Please seal the joint between a robot arm's plastic cap and its metal housing against splashes (IP54).

Both faces are flat and oval. The cap's rim is 124 by 132 mm outside and 3.3 mm wide. The housing's face is a little wider on both sides. When the four cap screws are tight, the faces stand 2 mm apart; the screws pull on posts inside, so the gap does not depend on the seal. Locating ribs on the cap pass inside the seal into a 115 mm bore.

The screws are only M3 and the cap is thin plastic, so the seal must close under light pressure. The cap comes off for service and goes back on. Steam and wiping are daily. 1,500 a year.

A thin plastic cap on four small screws cannot squeeze solid rubber evenly, so the seal is closed-cell EPDM foam. It is 3 mm thick and is pressed into the 2 mm gap. That squeeze of a third takes up unevenness in both faces without bowing the cap between its screws.

The shape is a plain oval ring, 124 by 132 mm outside and 3.3 mm wide, equal to the cap's rim. The foam is backed over its whole width, and its inside, 117.4 mm across the narrow way, stays clear of the ribs in their 115 mm bore.

A steel-rule die cuts it from sheet in one stroke. It needs no screw holes, because the screws stand inside the ring. It is stuck to the cap and comes off with it.

CAD program (build123d, mm):

```python
"""Large cap gasket."""

import math
from build123d import *

class Large:
    """Joints 1 and 2."""
    name = motor_name = "Large"
    nose, belly, belly_z, seam_z = 116, 125, 100, 116
    mouth, port_x, port_z, band = 117, 63, 72, 15
    cap_h = 59
    posts = ((20, 26, 37), (-20, 36, 17))  # under the cap's screws: x, +-y, length
    wall, ledge = 6, 14
    spigot, rim, radial_m, radial_screw = 104, 88, 5, 12
    gear, gear_od, gear_flange, gear_pcd, gear_m, gear_body, gear_depth, gear_top = 25, 110, 9, 102, 4, 90, 27.5, 21
    out_d, out_pcd, out_m, out_screw, in_d, in_pcd, in_m, in_end, gear_shaft, gear_bore = 76, 57, 5, 16, 42, 35.5, 3, 33.5, 35, 29
    stator, stack, winding, stator_rim, stator_bore, rotor_bore, overhang = 85, 26, 5.5, 2.2, 63, 51, 2
    journal, bearing, bearing_w, ball, lip_bore, shaft_bore = 45, 58, 7, 3.5, 52, 42
    brake, brake_pcd, window, tube, tube_bore = 80, 72, 20, 22, 19
    tube_journal, tube_bearing_w, tube_ball, ring_bore = 30, 7, 3.5, 26
    hub, beam = 70, 4
    gear_grip, seat_pin, seat_pin_l, seat_pin_depth, out_pin = 11, 4, 20, 7, 6
    board, board_hole, board_flats, standoff, grip_x, boot_h = 90, 20, 18, 12, 47.5, 20
    # Power along the axis, the bus through the port, motor, brake, encoder, torque sensor, thermistor, signals along the axis, and the second encoder
    sockets = {"J1": (-6, 20), "J2": (26, 0), "J3": (-21, 0), "J4": (-8, 36), "J5": (0, -36), "J6": (-4, -18), "J7": (-20, 21), "J8": (6, 20), "J9": (3, 35)}
    motor_torque, motor_constant, motor_rpm, motor_grams = 1.4, 0.11, 5100, (510, 77, 212)  # the torque lasts in the shut joint; grams of the wound stack, the end turns and the rotor
    motor_amps, brake_torque, brake_watts = 11.4, 1.4, 8


class Medium(Large):
    """Joint 3: a large joint round a shorter motor. Only motor, motor housing, rotor shaft, cable tube and posts are its own."""
    motor_name = "Medium"
    posts = tuple((x, y, length + Large.stack // 2) for x, y, length in Large.posts)  # they end under the same cap
    stack = Large.stack // 2
    motor_torque, motor_constant, motor_rpm, motor_grams, motor_amps = 0.8, 0.09, 6000, (255, 77, 120), 8.6


class Small:
    """Joints 4 to 6."""
    name = motor_name = "Small"
    nose, belly, belly_z, seam_z = 87, 99, 85, 91
    mouth, port_x, port_z, band = 88, 50, 58, 13
    cap_h, crown, crown_shift, crown_r = 59, 68, 8, 13
    posts = ((13, 22, 25), (-18, 27, 15))  # under the cap's screws: x, +-y, length
    wall, ledge = 5, 12
    spigot, rim, radial_m, radial_screw = 76, 62, 4, 10
    gear, gear_od, gear_flange, gear_pcd, gear_m, gear_body, gear_depth, gear_top = 17, 80, 7, 74, 3, 64, 28.5, 20
    out_d, out_pcd, out_m, out_screw, in_d, in_pcd, in_m, in_end, gear_shaft, gear_bore = 54, 40, 3, 14, 32, 22, 2.5, 35.5, 24, 17.5
    stator, stack, winding, stator_rim, stator_bore, rotor_bore, overhang = 60, 14, 4.5, 1.8, 43, 33, 1
    journal, bearing, bearing_w, ball, lip_bore, shaft_bore = 30, 37, 4, 2, 32.5, 27
    brake, brake_pcd, window, tube, tube_bore = 58, 51, 14, 16, 14
    tube_journal, tube_bearing_w, tube_ball, ring_bore = 20, 4, 2, 18
    hub, beam = 49, 3
    gear_grip, seat_pin, seat_pin_l, seat_pin_depth, out_pin = 6, 3, 16, 4, 4
    board, board_hole, board_flats, standoff, grip_x, boot_h = 68, 16, 14.5, 9, 36, 18
    # As on the large board, and the keypad
    sockets = {"J1": (-6.5, 15.5), "J2": (16.5, 0), "J3": (-20, 0), "J4": (-9, 26), "J5": (0, -26), "J6": (-1, -13.5), "J7": (-16.5, 19), "J8": (4.5, 15.5), "J9": (1, 25.5), "J10": (21, -21)}
    motor_torque, motor_constant, motor_rpm, motor_grams = 0.4, 0.09, 6000, (148, 32, 62)
    motor_amps, brake_torque, brake_watts = 4.2, 0.4, 5


SLANT = 20  # of the caps' seams
GAP = 0.5
BAND_T = 1.5
GASKET_T = 3
GASKET_W = 3.3
RIB_REACH = 3
CLOCK_SLOT = 5
SEAL_GAP = 1.5
OUTPUT_Z, MOTOR_FLANGE, SLEEVE_WALL = 2, 5, 2
SPRING_W = 1
BEARING_LIP = 1.5
BRAKE_H = 14
BRAKE_GAP = 0.5
CARRIER_T = 4
HUB_COLLAR = 1.5
HUB_SEAT = 15
TUBE_SEAT = 8
for s in (Large, Medium, Small):  # sizes that follow, and the stations along a joint
    s.collar, s.collar_l = s.mouth - 2 * BAND_T, s.band + GAP - SEAL_GAP
    s.band_z, s.sensor_z = -GAP - s.band / 2, -s.band + GAP
    s.radial_z, s.clock_z = round(-s.band + 1.12 * s.radial_m + 0.9, 1), s.sensor_z + CLOCK_SLOT / 2
    s.seal_track, s.seal_seat = s.gear_od - 6, s.gear_od + 2
    s.nose_bore, s.sleeve = s.gear_od + 0.5, s.gear_body + 2 * SLEEVE_WALL
    s.gear_z = OUTPUT_Z + s.gear_top
    s.seat_z, s.input_z = s.gear_z + MOTOR_FLANGE, s.gear_z + s.in_end
    s.stack_z = s.input_z + 1.5 + s.overhang
    s.bearing_z = s.stack_z + s.stack + s.winding + 1.5
    s.brake_z = s.bearing_z + s.bearing_w + SPRING_W + BEARING_LIP
    s.carrier_z, s.carrier_pcd = s.brake_z + BRAKE_H + BRAKE_GAP, (s.sleeve + s.brake) / 2
    s.encoder_z = s.carrier_z + CARRIER_T
    s.board_z = s.encoder_z + s.standoff
    s.hub_z = s.brake_z - HUB_COLLAR
    s.tube_l = TUBE_SEAT + s.hub_z + HUB_SEAT
    s.out_head_z = OUTPUT_Z + 1.4 * s.out_m - s.out_screw
    s.gauge_z = (s.sensor_z + OUTPUT_Z - 1) / 2  # the beams' neutral plane
    s.cap_pilot = s.belly - 2 * s.wall + 2
    s.cap_pilot_z = round(s.seam_z - s.cap_pilot / 2 * math.tan(math.radians(SLANT)) - RIB_REACH - 2)
    s.lead_r = (s.stator + s.stator_bore) / 4
    s.columns = [(x, side * y, length) for x, y, length in s.posts for side in (1, -1)]


def cos(degrees):
    return math.cos(math.radians(degrees))


def barrel_r(s, z):
    return s.belly / 2 - (s.belly - s.nose) / 2 * (1 - z / s.belly_z) ** 2


def rim_r(s):
    return round(barrel_r(s, s.seam_z) - 0.4, 1)


def make_seam_ring(s, thickness):
    with BuildPart() as ring:
        with BuildSketch():
            Ellipse(rim_r(s) / cos(SLANT), rim_r(s))
            Ellipse((rim_r(s) - GASKET_W) / cos(SLANT), rim_r(s) - GASKET_W, mode=Mode.SUBTRACT)
        extrude(amount=thickness)
    return ring.part


s = Large

result = make_seam_ring(s, GASKET_T)
```
